- Frame and guide of a ball screw axis, 1,500 a year; x from the middle, z up from the bed, in mm.
- Carriage: a row of 6.35 balls each side at x ±30.25, z 24, touching at 45° and loaded up and down, at most 230 N a ball. Flanks at x ±29.5; wipers reach down to z 12.5, the carriage's middle to z 10; seals slide at x ±35.5, z 30.5.
- Travel: carriage 103.6 long, two 4 mm bumpers, 280 stroke, 15 more each end for braking.
- Bed: M6 threads, rows 46 apart, pitch 100.
- Motor bracket: M5 screws at x ±37.5, z 6 and 20.5. End plate: M4 at x ±36.5, z 7 and 17. Both: 4 mm dowels at x ±27, z 7.
- Sensor rail: flat at x 42, z 18.5 ±3.9; M2.5 screws at z 18.5, mid-length and 20 from ends.
- Light dust, 10 to 40 °C; tooling must pay back in two years.

Balls that push both up and down at 45 degrees need one Gothic-arch track in each wall, so the rail is a channel. Travel needs 280 + 30 + 103.6 + 8 = 421.6 mm; 440 mm leaves 18 mm spare.

In C45 the tracks can be induction hardened while the threads stay soft. Milled from an 86 by 30.5 mm bar, the 1,258 mm² section would leave 52 % as chips, on 660 m a year. So it is cold drawn, then sawn, drilled, hardened and ground.

The 11 mm walls leave 2 mm outside the upper M5 threads and, past those threads, 8.5 mm behind the tracks. The foot stands 1 mm outside the walls, so only a low strip is ground as the datum side. A 0.5 mm relief under the middle makes the rail bear beneath its screw rows. The counterbores' seats lie 3.5 mm above the bed, so 6 mm M6 heads end 3 mm below the wipers.

The model, in CadQuery:

```python
"""Rail."""

import cadquery as cq

PITCH = {2.5: 0.45, 3: 0.5, 4: 0.7, 5: 0.8, 6: 1}  # ISO coarse threads
CLEAR = {2.5: 2.9, 3: 3.4, 4: 4.5, 5: 5.5, 6: 6.6}
BREAK = 0.3
FORE = (0, -1, 0)
AFT = (0, 1, 0)
RAIL_L, RAIL_W, RAIL_H = 440, 86, 30.5
WALL_OUT, WALL_TOP, WALL_IN = 42, 36, 31  # from the middle
FOOT_H, SHOULDER_H = 11, 26.5
FLOOR, FLOOR_W, FLOOR_EDGE = 9, 28, 13
RELIEF_W, RELIEF_H = 30, 0.5  # under the foot
BED_ROWS, BED_PITCH, BED_N, BED_CBORE, BED_SEAT = 46, 100, 4, 11, 3.5  # ISO 4762 M6 heads, also on a washer, pass under the wipers
BED_HOLES = [(s * BED_ROWS / 2, RAIL_L / 2 + (i - (BED_N - 1) / 2) * BED_PITCH) for i in range(BED_N) for s in (-1, 1)]
TIES = [(s * 37.5, z) for s in (-1, 1) for z in (6, 20.5)]  # M5 screws of the motor bracket
END_TIES = [(s * 36.5, z) for s in (-1, 1) for z in (7, 17)]  # M4 screws of the end plate
TIE_DEPTH = 12.5
DOWELS = [(s * 27, 7) for s in (-1, 1)]  # in each end; they put the bearings on the nut's axis
DOWEL_IN = 7
DOWEL_TIGHT = 3.98
CONFORM = 0.52  # radius of a Gothic arch's flanks, in ball diameters
GUIDE_BALL = 6.35
TRACK_X, TRACK_Z = 30.25, 24
DECK = 45
SENSOR_Z = 18.5
SENSOR_PITCH = 200
SENSOR_DEPTH = 5
SENSOR_HOLES = [RAIL_L / 2 + i * SENSOR_PITCH for i in (-1, 0, 1)]

# workplanes that face out of the rail
FRONT = cq.Workplane("XZ")
BACK = cq.Workplane(cq.Plane(origin=(0, RAIL_L, 0), xDir=(-1, 0, 0), normal=AFT))
SIDE = cq.Workplane("YZ", origin=(WALL_OUT, 0, 0))


def mirrored(half):
    return half + [(-x, z) for x, z in reversed(half)]


def chamfered(body, face, places, d, depth, size=BREAK):
    return body.copyWorkplane(face).pushPoints(places).cskHole(d, d + 2 * size, 90, depth)


def tapped(body, face, places, m, depth):
    body = chamfered(body, face, places, m, depth)
    return body.copyWorkplane(face).pushPoints(places).hole(m - PITCH[m], depth + 3 * PITCH[m])


def flank(ball):
    """A flank's radius, and how far its centre lies past the ball's, both ways."""
    return CONFORM * ball, (CONFORM - 0.5) * ball / 2**0.5


def tracks():
    """Two facing Gothic arches on each side, whose four flanks touch the ball at 45 degrees."""
    radius, shift = flank(GUIDE_BALL)
    tip = (radius**2 - shift**2) ** 0.5 - shift
    touch = GUIDE_BALL / 2 / 2**0.5
    return (
        cq.Workplane("XZ", origin=(TRACK_X, 0, TRACK_Z))
        .moveTo(tip, 0)
        .threePointArc((touch, touch), (0, tip))
        .threePointArc((-touch, touch), (-tip, 0))
        .threePointArc((-touch, -touch), (0, -tip))
        .threePointArc((touch, -touch), (tip, 0))
        .close()
        .extrude(-RAIL_L)
        .mirror("YZ", union=True)
    )


def channel():
    return (
        cq.Workplane("XZ")
        .polyline(mirrored([(FLOOR_W / 2, FLOOR), (WALL_IN, FLOOR_EDGE), (WALL_IN, DECK)]))
        .close()
        .extrude(-RAIL_L)
        .edges("|Y")
        .filter(lambda e: abs(e.Center().z - FLOOR_EDGE) < 0.1)
        .fillet(2)
    )


rail = (
    cq.Workplane("XZ")
    .polyline(mirrored([(RELIEF_W / 2 - 1, RELIEF_H), (RELIEF_W / 2, 0), (RAIL_W / 2 - 0.5, 0), (RAIL_W / 2, 0.5), (RAIL_W / 2, FOOT_H),
                        (WALL_OUT, FOOT_H + 1), (WALL_OUT, SHOULDER_H), (WALL_TOP, RAIL_H), (WALL_IN + 0.5, RAIL_H), (WALL_IN - 1, RAIL_H - 1.5)]))
    .close()
    .extrude(-RAIL_L)
    .cut(channel())
    .cut(tracks())
)
rail = (
    rail.copyWorkplane(cq.Workplane("XY", origin=(0, 0, BED_SEAT + FLOOR)))
    .pushPoints(BED_HOLES)
    .cboreHole(CLEAR[6], BED_CBORE, FLOOR)
)
rail = tapped(rail, FRONT, TIES, 5, TIE_DEPTH)
rail = tapped(rail, BACK, END_TIES, 4, TIE_DEPTH)
for face, floor, inward in ((FRONT, DOWEL_IN, AFT), (BACK, RAIL_L - DOWEL_IN, FORE)):
    rail = chamfered(rail, face, DOWELS, DOWEL_TIGHT, DOWEL_IN)
    for x, z in DOWELS:
        point = cq.Solid.makeCone(DOWEL_TIGHT / 2, 0, 0.3 * DOWEL_TIGHT, cq.Vector(x, floor, z), cq.Vector(*inward))
        rail = rail.cut(cq.Workplane(obj=point))  # the drill's point
rail = tapped(rail, SIDE, [(y, SENSOR_Z) for y in SENSOR_HOLES], 2.5, SENSOR_DEPTH)

result = rail
```
